Inside a hollow pulley of 38 mm bore, which turns at a speed of its own, a motor's shaft must drive a long shaft in line with it at up to 3,000 rpm; the motor's brake can load the joint with 22 N m, and the motor itself at its peak current with 26 N m. Both shafts are 20 mm thick and carry keys 6 mm wide that stand 2.5 mm proud, about 28 mm long, in line with each other. Counted from the shoulder on the motor's shaft, that shaft ends at 35.5 mm, the long shaft begins at 39 mm, and a collar on it stands at 74 mm. The motor is fitted last and unseen, and must be able to come off again by itself; 300 joints are made a year.

The shafts are in line and the room is a narrow bore, so a rigid sleeve serves. It is 36 mm across, 1 mm clear of the pulley all round, and 72 mm long, which ends 2 mm before the collar. Each shaft enters by at least 33 mm.

One keyway, broached through the whole length, takes both keys and keeps them in line. At 26 N m a key carries 2,600 N on 2.5 × 22 mm, or 47 MPa. Over the keyway 5.2 mm of wall remain.

An M6 set screw, 18 mm from the motor's end and opposite the key, fixes the sleeve to the motor's shaft. The other half only slides, with 0.04 mm of play, so motor and sleeve go on and come off together. Chamfered mouths help the sleeve find the hidden shaft.

C45 is turned, reamed to 20.04 mm, broached and tapped.

The part in OpenSCAD (millimetres):

```openscad
// Shaft coupling.

$fn = 96;

LEAD_IN = 0.5;
PLAY = 0.04;  // added to the diameter of the bore, so that the shaft slides in
PULLEY_LONG = 36;
SHAFT6_D = 20;
COUPLING_D = 36;
COUPLING_LONG = 72;
KEY_WIDE = 6;
KEY_DEPTH = 2.8;  // from the bore into the hub
SET_SCREW_D = 6;
eps = 0.01;

// A turned sleeve, with its outer edges and those of the bore chamfered.
module sleeve(d, long, bore, edge = LEAD_IN) {
    r = d / 2;
    bore_r = bore / 2;
    rotate_extrude()
        polygon([
            [r - edge, 0], [r, edge], [r, long - edge], [r - edge, long],
            [bore_r + edge, long], [bore_r, long - edge], [bore_r, edge], [bore_r + edge, 0]
        ]);
}

// A hub's keyway on +x.
module keyway(d, start, end) {
    translate([0, -KEY_WIDE / 2, start - eps])
        cube([d / 2 + KEY_DEPTH, KEY_WIDE, end - start + 2 * eps]);
}

// Through the wall on -x, into the bore.
module set_screw_hole(hub_d, bore_d, z) {
    depth = (hub_d - bore_d) / 2 + 3;
    translate([-hub_d / 2 - 1, 0, z])
        rotate([0, 90, 0])
            cylinder(d = SET_SCREW_D, h = depth + 1);
}

difference() {
    sleeve(COUPLING_D, COUPLING_LONG, SHAFT6_D + PLAY);
    keyway(SHAFT6_D, 0, COUPLING_LONG);
    set_screw_hole(COUPLING_D, SHAFT6_D, PULLEY_LONG / 2);
}
```
